One flexible piece serves as all four hinges of a gripper finger and helps to straighten it again. The finger is five blocks in a row, each 13.8 mm long. Yearly need: 30.

Datum: the finger's top end, along its length.
- Joints at 13.8, 27.6, 41.4 and 55.2 mm. At each, about 10 mm is free to bend, by up to 14°.
- A tendon pulls at 6.25, 5, 3.75 and 2.5 mm from this piece at those joints. All four must bend equally for the same pull, with no more than 7 N at 14°.
- It is held in the first and the last block only, and slides in the rest. In the last, the glue reaches it through a 2 mm hole in the back, 63 mm down.
- The blocks are threaded on from the far end. They are 28 mm wide at the top and 4 mm at the tip, 69 mm down.
- Slots in the blocks are 0.5 mm wide.

Equal bending means that stiffness must follow the tendon's arm at each joint. In a flat strip stiffness goes with width, so a straight taper does it: 14.5 mm at the top to 5.4 mm at 55 mm gives 12.2, 9.9, 7.7 and 5.3 mm at the joints, from 1.95 times the arm at the first to 2.1 times at the last.

Thickness sets the pull. At the first joint the strip is wider than its free length, so it bends as a plate, stiffer than a narrow strip by 1/(1 − 0.3²), or 10%. At 0.2 mm this joint has 193,000 × 12.2 × 0.2³/12/10/0.91 = 172 N mm a radian, or 27.6 N a radian at the tendon and 6.7 N at 14°. A top end of 16 mm would give every joint the same 2.1 times its arm, but the first would be 13.3 mm wide and take 7.4 N, 0.4 N over the limit. The last joint is only half as wide as its free length, so it bends almost as a narrow strip and takes about 6.7 N too. The narrower joints stiffen less as plates, so this taper also brings the four nearer to equal bending.

The slots in the blocks are to leave the strip 0.2 mm at each edge. Their designer is asked to narrow them to the same taper, from 16.4 to 14.9 mm at the top, with the 5.8 mm at 55 mm kept.

The bending stress is 193,000 × 0.1 × 0.244/10/0.91 = 520 MPa, which calls for hard spring steel, here stainless 301.

The strip is laser cut along the rolling direction and its edges are brushed, so that no burr starts a crack. It narrows to 3 mm for the tip and is 65 mm long. Eyes of 3 mm and 1.2 mm near the ends let the epoxy that holds it key through.

The model, in CadQuery:

```python
"""Finger spine. Lying flat."""

import cadquery as cq

SPINE_T = 0.2
SPINE_L = 65
SPINE_WIDTHS = [(0, 14.5), (55, 5.4), (62, 3), (SPINE_L, 3)]  # (from the root, width)
SPINE_EYES, SPINE_CORNER = [(3.5, 3), (63, 1.2)], 0.5  # (from the root, diameter): epoxy keys each end through one


def spine_outline(play=0.0):
    """The spine's corners, anticlockwise, with its root on x = 0."""
    edge = [(x, -w / 2 - play) for x, w in SPINE_WIDTHS]
    return edge + [(x, -y) for x, y in edge[::-1]]


spine = (
    cq.Workplane("XY")
    .polyline(spine_outline())
    .close()
    .extrude(SPINE_T)
    .edges("|Z")
    .edges("<X or >X")
    .fillet(SPINE_CORNER)
)
for x, d in SPINE_EYES:
    spine = spine.cut(cq.Workplane("XY").moveTo(x, 0).circle(d / 2).extrude(SPINE_T))

result = spine
```
